Please draw the upright that holds the idle end of a gantry's beam. The beam is pinned at its other end, so here it must be free to settle sideways and in height before its screws are tightened.

Datum: the foot plate's top, z = 0; the beam's back face, y = 0, with y to the rear; and the carriage's centreline, x = 0, with x pointing outward.

- Foot plate: x = -108 to 50. M6 screws reach up 10 mm at x = 8, -30, -80; 4 mm pins stand up 5 mm at x = 38 and -62. All are at y = 10.
- Beam: back from z = 2 to 104, M5 screws reaching in 11 mm at x = -52 and -102, z = 11.5 and 94.5. A tray lies across the top at z = 104.
- Gusset behind: starts at y = 20, x = 25.5, M6 threads 12 deep at z = 25 and 93.

A hard stop twists the joint with about 150 N·m about the vertical, and a crash loads it fore and aft with up to 2,200 N. 200 a year.

The gusset and the foot's pins leave a 20 mm slab, 158 mm long and 104 mm high, level with the tray. I mill it from 6061-T6 plate, drill and tap it from two sides, and anodise it.

The beam's face has four M5 threads, 12.5 mm deep, and no pin holes. Clearance in the beam's own holes lets it settle. The twist works across the 50 mm between the two columns of screws: 150 / (0.050 × 2) = 1.5 kN each, carried by 11 mm of thread in aluminium.

The foot does have a fixed place. Two free-running holes take the pins, and three M6 threads, 12 mm deep, hold it down.

The gusset's M6 screws go in from the front. They are sunk 10 mm, which leaves 10 mm to clamp and puts 10 mm of a 20 mm screw into the gusset. The gusset stiffens the slab against fore-and-aft loads, where it is thinnest.

CAD program (CadQuery, mm):

```python
"""Right upright."""

import cadquery as cq

PITCH = {5: 0.8, 6: 1}
CLEARANCE = {6: 6.6}
COUNTERBORE = {6: 11}
DOWEL_LENGTH = 10
DOWEL_FREE = 4.03
LEAD_IN = 0.5

BEAM_HALF = 51
CARRIAGE_HALF = 50
EAR_TOP = 68
BEAM_Z = 139
PLATE, PLATE_REACH, UPRIGHT = 18, 108, 20
PLATE_TOP, BEAM_TOP = EAR_TOP + PLATE, BEAM_Z + BEAM_HALF
UPRIGHT_HIGH = BEAM_TOP - PLATE_TOP
UPRIGHT_SCREWS, UPRIGHT_DOWELS, BRACKET_GRIP = (-8, 30, 80), (-38, 62), 10
GUSSET_X = -25.5
GUSSET_FRONT = (25, 93)
BEAM_HOLE_X = 41.5
BEAM_HOLES = (52, 102)  # along the beam

foot = cq.Workplane(cq.Plane(origin=(0, UPRIGHT / 2, 0), xDir=(1, 0, 0), normal=(0, 0, -1)))
front = cq.Workplane("XZ")

foot_screws = [(-x, 0) for x in UPRIGHT_SCREWS]
foot_dowels = [(-x, 0) for x in UPRIGHT_DOWELS]
bracket_screws = [(-GUSSET_X, z) for z in GUSSET_FRONT]
beam_screws = [(-y, BEAM_Z - PLATE_TOP + x) for x in (-BEAM_HOLE_X, BEAM_HOLE_X) for y in BEAM_HOLES]

# Bridge plate and upright reach from the carriage's outer edge inward.
part = cq.Workplane("XY", origin=(-PLATE_REACH, 0, 0)).box(
    PLATE_REACH + CARRIAGE_HALF, UPRIGHT, UPRIGHT_HIGH, centered=False
)

# foot: tapped M6, and reamed with a lead-in where the pin enters
dowel_depth = DOWEL_LENGTH / 2 + 0.5
part = (
    part.copyWorkplane(foot)
    .pushPoints(foot_screws).hole(6, 12)
    .pushPoints(foot_screws).hole(6 - PITCH[6], 12 + 2 * PITCH[6])
    .pushPoints(foot_dowels).cskHole(DOWEL_FREE, 4 + 2 * LEAD_IN, 90, dowel_depth)
    .pushPoints(foot_dowels).hole(4 - 0.2, dowel_depth + 1)
)

# bracket: clearance holes, counterbored to leave the grip under the head
# beam: tapped M5
part = (
    part.copyWorkplane(front)
    .pushPoints(bracket_screws).cboreHole(CLEARANCE[6], COUNTERBORE[6], UPRIGHT - BRACKET_GRIP)
    .pushPoints(beam_screws).hole(5, 12.5)
    .pushPoints(beam_screws).hole(5 - PITCH[5], 12.5 + 2 * PITCH[5])
)

result = part
```
